Cover the toothed belt that drives a sweeper's roller. Fingers, string and grit must stay out.

Everything stands on a flat steel plate, which closes the back. Datum is the roller's axis on the plate's outer face. The motor's axis is 270.8 mm away, 18 degrees above level. The belt runs at 64.8 mm radius round the large pulley and 17 mm round the small one, whose flanges reach 18.3 mm. Both pulleys end 29 mm above the plate. Screw heads and washers in the shaft ends, up to 24 mm across, rise to 39 mm at the roller and 34 mm at the motor. Round the motor's axis, four screw heads on the plate reach out to 41.5 mm radius. Tapped M5 holes are at (84, 1) and (204.5, 66.5), inside the belt's loop. Just below the belt, at (190, 0), a hub 34 mm across stands 26 mm high on the plate.

At the motor's end other parts swing past, 40 mm above the plate over the shaft and 35 mm further out. Outdoors, -20 to 50 °C, 60 a year.

Sixty hollow guards a year with two raised caps don't justify a mould, and bent sheet would need several welded pieces. Nylon powder printing makes the guard in one go, and PA12 stands frost and knocks.

The walls are 2 mm thick and follow the belt. Round the large pulley the inside radius is 68 mm, which clears the belt by 3.2 mm. The lower wall passes the hub with 1.6 mm to spare, so it can't move further out there. At the motor it widens to 43 mm to take in the four screw heads.

The roof's inner face is at 30 mm, 1 mm above the pulleys, and the outside at 32 mm. Only over the two shaft ends does it rise into round caps, 42.5 and 36.5 mm high. That keeps the motor's end below the parts that swing past.

Two 12 mm posts stand inside the belt's loop and reach down to the plate. The M5 screws pull on these columns, so the thin roof isn't bent. The upper edge has a 1.5 mm chamfer.

CAD program (OpenSCAD, mm):

```openscad
// Belt guard. Stands all round on the steel plate, whose outer face is z = 0, and shuts the belt in.

$fn = 180;
eps = 0.01;

BELT_CENTRES = 270.8;
BELT_SLOPE = 18;
GUARD_R = [70, 24];
GUARD_T = 2;
GUARD_H = 32;
GUARD_POSTS = [[84, 1], [204.5, 66.5]];  // ahead of the roller's axis, and above it
GUARD_MOTOR_R = 45;                      // room for the motor's screws
GUARD_CAP = 32;                          // room for the screws in the shafts' ends
GUARD_CAP_H = [42.5, 36.5];
GUARD_CHAMFER = 1.5;
CAP_ROOF = 1.5;
POST_D = 12;
CLEAR_5 = 5.5;

big = GUARD_R[0];
small = GUARD_R[1];
motor = BELT_CENTRES * [cos(BELT_SLOPE), sin(BELT_SLOPE)];
ends = [[0, 0], motor];
ceiling = GUARD_H - GUARD_T;

// Two circles and the tangents between them.
module link(a, ra, b, rb) {
    hull() {
        translate(a) circle(ra);
        translate(b) circle(rb);
    }
}

// A disc as high as the guard, chamfered round its top.
module disc(r) {
    cylinder(r = r, h = GUARD_H - GUARD_CHAMFER);
    translate([0, 0, GUARD_H - GUARD_CHAMFER])
        cylinder(r1 = r, r2 = r - GUARD_CHAMFER, h = GUARD_CHAMFER);
}

module outside() {
    hull() {
        disc(big);
        translate(motor) disc(small);
    }
    translate(motor) hull() disc(GUARD_MOTOR_R);
}

module cavity() {
    translate([0, 0, -eps])
        linear_extrude(ceiling + eps) {
            link([0, 0], big - GUARD_T, motor, small - GUARD_T);
            translate(motor) circle(GUARD_MOTOR_R - GUARD_T);
        }
}

difference() {
    union() {
        difference() {
            union() {
                outside();
                for (i = [0, 1])
                    translate([ends[i][0], ends[i][1], ceiling])
                        cylinder(d = GUARD_CAP, h = GUARD_CAP_H[i] - ceiling);
            }
            cavity();
            for (i = [0, 1])
                translate([ends[i][0], ends[i][1], ceiling - eps])
                    cylinder(d = GUARD_CAP - 2 * GUARD_T, h = GUARD_CAP_H[i] - CAP_ROOF - ceiling + eps);
        }
        for (p = GUARD_POSTS)
            translate(p) cylinder(d = POST_D, h = ceiling + eps);
    }
    for (p = GUARD_POSTS)
        translate([p[0], p[1], -eps]) cylinder(d = CLEAR_5, h = GUARD_H + 2 * eps);
}
```
